There is a threaded opening in the forearm of a washed-down robot arm. Close it so that it holds IP67 and can be opened again with a hand key.

All depths run inward from the floor of a 21 mm round seat. A 20° cone leads from 17.3 mm down to a plain 16.4 mm bore, which starts 1.2 mm deep and ends at 4 mm. An M16 × 1.5 thread follows, to 9.5 mm, where the hole opens into the arm. The white skin round the seat stands 0 to 2.6 mm above the floor, so keep your part within 2 mm of the floor or it will catch on sleeves.

Inside pressure can reach 0.2 bar. One per arm, 300 a year.

Pressure is no issue: 0.02 MPa on a 16.4 mm bore pushes with about 4 N. The seal and a flush face decide the shape. Everything is round except the key, so it is turned from 6061 bar and painted white.

A 14 × 1.5 O-ring seals on the plain bore. Its groove is 14 mm across and 2.5 mm wide; with 1.2 mm between groove and bore, the cord is squeezed by 0.3 mm, or 20%, and fills 59% of the room. A 1 mm land under the head keeps the groove down the bore, so the ring's middle rests on the plain part, below the cone.

The head is 19.5 mm across and 1.5 mm thick, which puts its face near the middle of the skin's range. Below the groove, 5.5 mm of M16 thread gives 5 mm of engagement and ends short of the thread's end. A 4 mm hexagon socket, 4 mm deep, takes the key.

The part in OpenSCAD (millimetres):

```openscad
// Socket plug. Its outer face lies on z = 0, 1.5 mm above the seat's floor, and z points out of the arm.

$fn = 96;
eps = 0.01;

EDGE = 0.5;
PLUG_HEAD = 19.5;
PLUG_THREAD = 16;
PLUG_THREAD_CHAMFER = 1;
PLUG_SINK = 1.5;
PLUG_LENGTH = 10.5;
// top and width of the O-ring's groove; a land under the head keeps the ring below the lead-in
PLUG_GROOVE_Z = -2.5;
PLUG_GROOVE = 2.5;
PLUG_KEY = 4;
PLUG_O_RING = 14;

PLUG = [
    [0, -PLUG_LENGTH],
    [PLUG_THREAD / 2 - PLUG_THREAD_CHAMFER, -PLUG_LENGTH],
    [PLUG_THREAD / 2, -PLUG_LENGTH + PLUG_THREAD_CHAMFER],
    [PLUG_THREAD / 2, PLUG_GROOVE_Z - PLUG_GROOVE],
    [PLUG_O_RING / 2, PLUG_GROOVE_Z - PLUG_GROOVE],
    [PLUG_O_RING / 2, PLUG_GROOVE_Z],
    [PLUG_THREAD / 2, PLUG_GROOVE_Z],
    [PLUG_THREAD / 2, -PLUG_SINK],
    [PLUG_HEAD / 2, -PLUG_SINK],
    [PLUG_HEAD / 2, -EDGE],
    [PLUG_HEAD / 2 - EDGE, 0],
    [0, 0]
];
PLUG_KEY_DEPTH = 4;

// A hexagonal prism, sized across its flats.
module hexagon(across_flats, height) {
    cylinder(h = height, r = across_flats / 2 / cos(30), $fn = 6);
}

module plug() {
    difference() {
        rotate_extrude() polygon(PLUG);
        translate([0, 0, -PLUG_KEY_DEPTH]) hexagon(PLUG_KEY, PLUG_KEY_DEPTH + eps);
    }
}

plug();
```
